We need 2400 end pieces a year for the carbon rods of a fast picking robot, 16 mm outside and 13 inside, each holding a plastic half-cup liner, 20.2 mm across with a 4 mm peg, on an 18 mm ball. From the ball's centre, the ball's stud is 8.5 mm thick at first, widens to 14 mm between 9.5 and 13.5 mm, and meets an 18 mm boss at 17 mm; the rod swings 52° toward it. A spring fork with cheeks 22 mm apart pulls on a 4 mm pin 32 mm up the rod with 187 N, the rod itself carries 640 N either way, and the joint is washed daily.

Every gram here is accelerated with the load, so the piece is 6061, turned whole and then milled back to a half cup and anodised.

The cup is 25 mm across, which leaves 2.4 mm round the liner, and it runs into the 14 mm shank with a 20 mm radius because the pull is offset there. Its seat goes on straight for 0.8 mm past the ball's centre, so a force along the rod can't wedge the cup off. The open side is cut back on a ramp from 15 to 26 mm up the shank, to clear stud and boss in the side swing.

A spigot 12.75 mm across and 24 long is bonded into the rod. The rod's 640 N put 640 / (π × 13 × 24) = 0.65 MPa into the glue. The spring's pull also bends the bond, with 187 × 32 = 5984 N mm; taken in shear alone, that adds 5984 / (π × 6.5² × 24) = 1.9 MPa. The glue thus sees about 2.5 MPa, where a structural epoxy shears at some 20. An 8 mm bore, 30 deep, lightens the spigot, and a 17 mm collar covers the rod's cut end.

CAD program (CadQuery, mm):

```python
"""Socket. The cup is at the origin and opens toward +x; the rod lies along z."""

import math
import cadquery as cq

BOND = 0.25  # epoxy line on a diameter; a jig on the pin holes of a rod's two end pieces holds length and twist while it cures
CUP_D = 25
CUP_BLEND = 20
LINER_D = 20.2
PEG_D = 4
CUP_LIP = 0.8  # the cup runs on straight past the ball's centre, so that the rod's force can't wedge it off
SHANK_D, SOCKET_L, SOCKET_COLLAR_D, SOCKET_SPIGOT_L = 14, 54, 17, 24
SOCKET_CONE = ((SHANK_D, SOCKET_L - 14), (SOCKET_COLLAR_D, SOCKET_L - 8))
SOCKET_RAMP, SOCKET_RAMP_R = (15, 26), 6  # the socket is cut back to here, to clear stud and boss in the side swing
ROD_BORE = 13
SOCKET_BORE = (8, 30)
PIVOT_Z = 32
PIN_D = 4


def socket_body():
    end = SOCKET_L + SOCKET_SPIGOT_L
    corners = [(0, 0), (SHANK_D, 0), *SOCKET_CONE, (SOCKET_COLLAR_D, SOCKET_L), (ROD_BORE - BOND, SOCKET_L),
               (ROD_BORE - BOND, end), (0, end)]
    shank = (
        cq.Workplane("XZ")
        .polyline([(d / 2, z) for d, z in corners])
        .close()
        .revolve(360, (0, 0), (0, 1))
        .faces(">Z")
        .edges()
        .chamfer(0.8)
    )
    return (
        cq.Workplane("XY")
        .sphere(CUP_D / 2)
        .union(shank)
        .edges(cq.selectors.NearestToPointSelector((0, 0, math.sqrt(CUP_D**2 - SHANK_D**2) / 2)))
        .fillet(CUP_BLEND)
    )


def cup_body(d):
    """Half a ball under the origin, and the straight lip over it."""
    r = d / 2
    return (
        cq.Workplane("XZ")
        .moveTo(0, -r)
        .threePointArc((r * math.sqrt(0.5), -r * math.sqrt(0.5)), (r, 0))
        .lineTo(r, CUP_LIP)
        .lineTo(0, CUP_LIP)
        .close()
        .revolve(360, (0, 0), (0, 1))
    )


body, seat = socket_body(), cup_body(LINER_D)
cut_back = (
    cq.Workplane("XZ")
    .polyline([(CUP_LIP, -CUP_D), (CUP_D, -CUP_D), (CUP_D, SOCKET_RAMP[1]), (SHANK_D / 2, SOCKET_RAMP[1]), (CUP_LIP, SOCKET_RAMP[0])])
    .close()
    .extrude(CUP_D, both=True)
    .edges("|Y")
    .edges(cq.selectors.NearestToPointSelector((CUP_LIP, 0, SOCKET_RAMP[0])))
    .fillet(SOCKET_RAMP_R)
)
socket = body.cut(cut_back).cut(seat.rotate((0, 0, 0), (0, 1, 0), 90))
socket = socket.copyWorkplane(cq.Workplane("YZ")).pushPoints([(0, 0)]).hole(PEG_D, CUP_D)
socket = (
    socket.copyWorkplane(cq.Workplane("XZ").workplane(offset=SHANK_D))
    .pushPoints([(0, PIVOT_Z)])
    .hole(PIN_D, 2 * SHANK_D)
)
socket = (
    socket.copyWorkplane(cq.Workplane("XY").workplane(offset=SOCKET_L + SOCKET_SPIGOT_L))
    .pushPoints([(0, 0)])
    .hole(*SOCKET_BORE)
)

result = socket
```
